A motor controller sits on top of its motor, and this is the floor it stands on. It also takes the transistors' heat, 2.4 W, down to the motor's body.

Datum: the middle of the underside, x toward the gearbox. The motor's flat top has M3 threads at x −18 and 33, y ±12. The power board, 54 mm wide, is held by M3 studs at x −22 and 41, y ±23, which reach 4.4 mm below its underside. Under it hang transistors 1 mm high, near x 7.5, and solder pins 1.4 mm long. A soft thermal pad, 2 mm thick, should be squeezed by about 15%. Cables with plugs up to 12 mm wide come up at x −37. The cover's rim is 92 × 57 mm inside and 95 × 60 outside; it needs a seat and something to locate it. The gearbox stands at x 48.

Indoors, rough handling, 3,000 a year.

Heat, threads and a constant section all point to an aluminium profile. I use 6063, sawn to 93 mm, milled, drilled and anodised.

The section is a plate 58 wide and 3 thick with two rails, 8 mm wide, that rise 2.7 mm above it. The board lies on the rails. Below the 1 mm transistors that leaves 1.7 mm for the 2 mm pad, which is the 15% squeeze, and the solder pins hang free. The rails also give the studs 5.7 mm of metal to thread into.

Their outer faces are 56.6 mm apart, and their ends are milled back to 90.6 mm. So the cover drops round them with 0.2 mm of play at each side and 0.7 at each end, and its rim stands on the plate's edge.

Four countersunk holes take the screws into the motor; their heads must lie flush under the board. An oval hole of 17 × 11 mm, set across the base, passes the plugs and holds a grommet that guards the wires.

The model, in build123d:

```python
"""Drive base."""

from build123d import *

M3_CLEAR = 3.4
M3_SINK = 6.8  # for ISO 10642
BOX_LENGTH = 95
BOX_FRONT_AT = -0.5
BOX_AT = BOX_FRONT_AT - BOX_LENGTH / 2
BASE_LENGTH, BASE_WIDTH, BASE_T = 93, 58, 3
RAIL_W, RAIL_HEIGHT, RAIL_SPAN, RAIL_LENGTH = 8, 5.7, 56.6, 90.6  # the cover's rim stands on the base, round the rails
BASE_SCREWS_AT, BASE_SCREW_ASIDE = (-66, -15), 12
GROMMET_AT = -85
GROMMET_HOLE = (17, 11)
BOARD_AT = -38.5
BOARD_HOLES = [(x, y) for x in (-31.5, 31.5) for y in (-23, 23)]
UP = (Align.CENTER, Align.CENTER, Align.MIN)
BASE_SCREWS = [(x, y) for x in BASE_SCREWS_AT for y in (-BASE_SCREW_ASIDE, BASE_SCREW_ASIDE)]
BOX_SCREWS = [(x + BOARD_AT - BOX_AT, y) for x, y in BOARD_HOLES]


def base_outline():
    with BuildSketch() as sketch:
        Rectangle(BASE_WIDTH, BASE_T, align=(Align.CENTER, Align.MIN))
        with GridLocations(RAIL_SPAN - RAIL_W, 0, 2, 1):
            Rectangle(RAIL_W, RAIL_HEIGHT, align=(Align.CENTER, Align.MIN))
        fillet(sketch.vertices().filter_by(lambda v: v.Y > BASE_T + 0.01 or v.Y < 0.01 or abs(v.X) < RAIL_SPAN / 2 - 1), 0.4)
    return sketch.sketch


with BuildPart() as base:
    with BuildSketch(Plane.YZ):
        add(base_outline())
    extrude(amount=BASE_LENGTH / 2, both=True)
    with Locations(*[(side * BASE_LENGTH / 2, 0, BASE_T) for side in (-1, 1)]):
        Box(BASE_LENGTH - RAIL_LENGTH, BASE_WIDTH, RAIL_HEIGHT, align=UP, mode=Mode.SUBTRACT)
    with Locations(*[(x - BOX_AT, y, BASE_T) for x, y in BASE_SCREWS]):
        CounterSinkHole(M3_CLEAR / 2, M3_SINK / 2, BASE_T, 90)
    with Locations(*[(x, y, RAIL_HEIGHT) for x, y in BOX_SCREWS]):
        Hole(3 / 2, RAIL_HEIGHT)
    with BuildSketch():
        with Locations((GROMMET_AT - BOX_AT, 0)):
            SlotOverall(*GROMMET_HOLE, rotation=90)
    extrude(amount=BASE_T, mode=Mode.SUBTRACT)

result = base.part
```
